The last slat of a small sliding cabinet shutter ends in an empty plastic curl, and this part fills it and takes the blow when the shutter is pushed fully open. The curl is 697.5 mm long with a bore of 8 and an outside diameter of 10.8, open over 77 degrees, and its length changes by about 1 mm over 20 degrees of room temperature; at its top and bottom ends the opening meets rubber sleeves of 12 mm diameter. The shutter weighs 2.7 kg and arrives at 0.3 m/s, about 100 times a day, indoors, and the need is 100 a year.

The blow is only 0.5 x 2.7 x 0.3² = 0.12 J, but it comes at the two ends and would land on the open edges of a thin plastic curl. A solid rail carries it into the closed side of the curl and spreads it along the slat.

The section is a 7.8 mm round, a sliding fit in the 8 mm bore, with a 4.6 mm wide nose that leaves through the opening. The opening is 2 x 4 x sin 38.5° = 5.0 mm wide at the bore, so the nose passes freely. It reaches 7.5 mm from the centre, 2.1 beyond the curl, so the rubber meets metal first.

It is 6063-T6, extruded and sawn to 696 mm. That is 1.5 mm less than the slat, so the rail does not stand proud when the plastic shrinks in the cold. It is glued into the curl at its lower end only, flush with the slat: unglued it would slide down about 2 mm and drag on the track, and glued at both ends it would hold the plastic from growing.

CAD program (CadQuery, mm):

```python
"""Short end rail."""

import cadquery as cq

SILL = 120
LOW_HEAD = 868
PLATE = 1.5
TRACK_HEIGHT = 40
GROOVE_DEPTH = 20
END_RAIL = 7.8
END_NOSE = (4.6, 7.5)
GLIDE_HEIGHT = 2
RAIL_SHORT = 1.5
FLOOR_PLAY, TOP_PLAY = 0.1, 4.9  # shared with a taller shutter, which grows 2 mm in a warm room; a cabinet may also be 2 mm low
GROOVE_FLOOR = TRACK_HEIGHT - GROOVE_DEPTH
SLAT_Z = SILL + GROOVE_FLOOR + FLOOR_PLAY + GLIDE_HEIGHT


def ceiling(head):
    """Height of the top track's upper face above the floor."""
    return head - PLATE


def slat_length(head):
    """The slats of one curtain are sawn in one bundle."""
    return ceiling(head) - GROOVE_FLOOR - TOP_PLAY - GLIDE_HEIGHT - SLAT_Z


def end_rail(length):
    width, reach = END_NOSE
    nose = (
        cq.Workplane("XY")
        .center(reach / 2 - width / 4, 0)
        .slot2D(reach + width / 2, width)
        .extrude(length)
    )
    return cq.Workplane("XY").circle(END_RAIL / 2).extrude(length).union(nose)


head = LOW_HEAD

result = end_rail(slat_length(head) - RAIL_SHORT)
```
